- Foot of a wafer cassette elevator. It ties two legs together and bolts the unit to the floor of a process tool.
- Datum: middle of the part, x right, y back.
- Tool: four M6 screws from above at (±116, ±74). The unit must shift 20 mm fore and aft either way before they are tightened.
- Legs: steel feet 3 mm thick, covering x = ±62 to ±101 and y = −61 to 105. Each is held by two M5 screws from above, at (±75, −53) and (±75, 97). Nothing may stand proud underneath. With their washers, the screws reach 5.5 mm below the feet.
- Load: unit and cassette, about 110 N, standing flat on the floor.
- Room: 280 wide. Dry clean room.
- 120 a year.

The plate lies flat on the tool's floor, so it hardly bends. Its thickness is set by the leg screws: 6 mm of 6061 gives the M5 threads their full 5.5 mm of engagement and keeps the tips above the underside.

Four slots of 7 x 52 mm take the tool's screws. An M6 screw can sit 23 mm either side of a slot's middle, which covers the 20 mm asked. The slots lie outside the legs, with 11.5 mm between slot and leg, so washer and key go in from above.

The slots also set the outline. They reach y = ±100 and x = ±119.5, and 250 x 210 mm leaves 5 mm or more of edge around them. The back edge ends flush with the legs.

A laser cuts the outline and slots from plate without tooling. The four leg holes are drilled and tapped in a jig.

CAD program (FreeCAD, mm):

```python
"""Base."""

import FreeCAD as App
import Part
from FreeCAD import Vector

BASE_W, BASE_L, BASE_T, BASE_Y = 250, 210, 6, 125
BASE_SLOT_W, BASE_SLOT_L, BASE_SLOT_R = 7, 52, 2.5  # for the host's M6 screws
BASE_SLOT_X, BASE_SLOT_Y = 116, 74
LEG_Y = 147
FOOT_SCREW_X, FOOT_SCREW_Y = 75, 75
DOWN = Vector(0, 0, -1)


def rounded_plate(w, l, t, r, x=0, y=0):
    box = Part.makeBox(w, l, t, Vector(x - w / 2, y - l / 2, 0))
    upright = [e for e in box.Edges if abs(e.CenterOfMass.z - t / 2) < 1e-6]
    return box.makeFillet(r, upright)


def plain_hole(d, depth, top):
    return Part.makeCylinder(d / 2, depth, top, DOWN)


base = rounded_plate(BASE_W, BASE_L, BASE_T, 1)
cuts = []
for sx in (-1, 1):
    for sy in (-1, 1):
        cuts.append(rounded_plate(BASE_SLOT_W, BASE_SLOT_L, BASE_T, BASE_SLOT_R,
                                  sx * BASE_SLOT_X, sy * BASE_SLOT_Y))
        top = Vector(sx * FOOT_SCREW_X, LEG_Y - BASE_Y + sy * FOOT_SCREW_Y, BASE_T)
        cuts.append(plain_hole(5, BASE_T, top))

result = base.cut(cuts)
Part.show(result)
```
